Inside a solder feeder, soft 0.8 mm wire must be led from a run-out switch into the nip between feed wheel and roller without buckling. Take the wheel's axis as origin and depth from the housing's floor. The wheel is 16.2 mm across, with a 120° vee 0.3 mm deep round its rim for the wire. The wire runs straight down at 8.26 mm to the right, 8.5 mm deep. The roller, 10 mm across, has its axis at 13.66 mm, level with the wheel's. Its lever stands upright behind the wire from 9.7 to 17.7 mm, reaches 6.1 mm deep and swings a few degrees. The switch begins 18.7 mm up. The floor has M2 threads at -3 and +2 mm, 13.5 mm up, and the housing is 14 mm deep. Wire up to 1.2 mm must pass. 300 a year.

In feeding, the wheel pulls the wire through the guide. While it is threaded or drawn back it is pushed, and thin solder then buckles wherever it is free, so the guide has to come close to the nip. Its nose ends 4.5 mm above it and is 2.4 mm wide there. That leaves 0.27 mm to the wheel and 1.15 mm to the roller. The two M2 screws alone wouldn't keep the nose off the wheel: their holes are 2.4 mm wide and 5 mm apart, and this play would let it swing up to 0.9 mm toward the wheel. Two 1.5 mm dowels in the floor therefore locate the guide. Its holes for them are 1.53 mm wide and 5.9 mm apart, and the nose is 10.3 mm from their middle, so it can swing only 0.03 / 5.9 x 10.3 = 0.05 mm, and the guide needs no setting.

The housing's designer is asked for these dowels: pressed into the floor at -0.5 mm, 15.2 mm up, and at +4.2 mm, 11.6 mm up, and standing 3 mm out of it. Housing and guide each hold the dowels' spacing within 0.01 mm. The wheel sits on the motor, to which the housing is held by M3 screws in 3.4 mm holes. These let it sit 0.2 mm off the wheel's axis, which would leave the nose only 0.27 - 0.05 - 0.2 = 0.02 mm. The housing's designer is therefore also asked to make these holes 3.2 mm wide, so that 0.27 - 0.05 - 0.1 = 0.12 mm is left.

The lever stands between the wire and the floor. The guide is therefore screwed down beside it and bridges it: behind the wire it is cut away to a depth of 6.5 mm, 0.4 mm more than the lever ever reaches. The body is 11 mm deep, which leaves room for the M2 heads under the lid.

The bore is 1.4 mm, enough for 1.2 mm wire. At the top, 17 mm up, it opens to 3 mm, so new wire finds its way in by itself.

Nose and relief lie in different directions, so it is milled from 6061. Bore and countersink are drilled in a jig, and the part is anodised. The dowel holes are reamed in one setting, so that they measure 1.53 mm after anodising.

The part in build123d (millimetres):

```python
"""Wire guide. Takes the wire from the run-out switch into the wheel's groove; it bridges the pinch lever.

The origin lies on the housing's floor, level with the wheel's axis and 4 mm to the left of it; depth runs toward -y, and +z is up.
"""

import math
from build123d import *

def pm(half, middle=0):
    """The two places that lie half to each side of a middle."""
    return (middle - half, middle + half)


def grid(firsts, seconds):
    return [(a, b) for a in firsts for b in seconds]


CLEARANCE = {2: 2.4, 3: 3.4, 4: 4.5, 5: 5.5, 6: 6.6, 8: 9}
COUNTERBORE = {3: 6, 4: 8, 5: 9.5, 6: 10.5, 8: 14}
FEEDER_FLOOR = 8
WHEEL_X = 4
WHEEL_TEETH = 52
WHEEL_MODULE = 0.3
WHEEL_R, VEE_ANGLE, VEE_DEPTH = WHEEL_MODULE * (WHEEL_TEETH + 2) / 2, 120, 0.3
WIRE_D, WIRE_Y = 0.8, -16.5
WIRE_X = WHEEL_X + WHEEL_R - VEE_DEPTH + WIRE_D / 2 / math.sin(math.radians(VEE_ANGLE / 2))
WIRE_WAY, NIP_GAP, NOSE_D = 1.4, 4.5, 2.4  # the bore, the height of the nose's end above the nip, and the nose's width there
LEVER_BOSS = 0.7
LEVER_T = 5.8
GUIDE_TOP = 17
GUIDE_T = 11
GUIDE_SCREWS = grid(pm(2.5, 3.5), [13.5])
GUIDE_DOWELS, DOWEL_D, DOWEL_PLAY, DOWEL_HOLE = [(3.5, 15.2), (8.2, 11.6)], 1.5, 0.03, 4  # the dowels stand 3 out of the floor
CUT = Mode.SUBTRACT
BELOW = (Align.CENTER, Align.CENTER, Align.MAX)


def direction(way):
    return Vector([int(way[0] + "1") * (axis == way[1]) for axis in "xyz"])


def on(way, level, points=((0, 0),)):
    """Spots on a face that looks along way ("+z", "-y", ...); points give the two other coordinates."""
    k = "xyz".index(way[1])
    across = (0, 1, 0) if k == 0 else (1, 0, 0)
    return [Plane((*p[:k], level, *p[k:]), across, direction(way)).location for p in points]


def block(xs, ys, zs, mode=Mode.ADD):
    with Locations((min(xs), min(ys), min(zs))):
        Box(*(abs(b - a) for a, b in (xs, ys, zs)), align=Align.MIN, mode=mode)


def round_off(sketch, corners, radius):
    fillet([sketch.vertices().sort_by_distance((*corner, 0))[0] for corner in corners], radius)


def holes(spots, d, depth, lead=0):
    with Locations(spots):
        Cylinder(d / 2, depth, align=BELOW, mode=CUT)
        if lead:
            Cone(d / 2, d / 2 + lead, lead, align=BELOW, mode=CUT)


def screw_holes(spots, m, depth, sink=0):
    """Clearance holes, with a counterbore for a cap screw if sink is given."""
    holes(spots, CLEARANCE[m], depth)
    if sink:
        holes(spots, COUNTERBORE[m], sink)


FUNNEL = 0.8

(left, right), heel, side = pm(NOSE_D / 2, WIRE_X), WHEEL_R + 2, WIRE_X + 2.5
with BuildPart() as guide:
    with BuildSketch(Plane.XZ) as outline:
        Polygon((-2, heel), (8, heel), (left, NIP_GAP), (right, NIP_GAP), (side, 7), (side, GUIDE_TOP), (-2, GUIDE_TOP), align=None)
        round_off(outline, [(8, heel)], 3.2)
    extrude(amount=GUIDE_T)
    block((WIRE_X - 2.5, side), (-LEVER_T - LEVER_BOSS, 0), (0, GUIDE_TOP), CUT)
    holes(on("+z", GUIDE_TOP, [(WIRE_X, WIRE_Y + FEEDER_FLOOR)]), WIRE_WAY, GUIDE_TOP, FUNNEL)
    screw_holes(on("+y", 0, GUIDE_SCREWS), 2, GUIDE_T)
    holes(on("+y", 0, GUIDE_DOWELS), DOWEL_D + DOWEL_PLAY, DOWEL_HOLE)  # these keep the nose off the wheel

result = guide.part
```
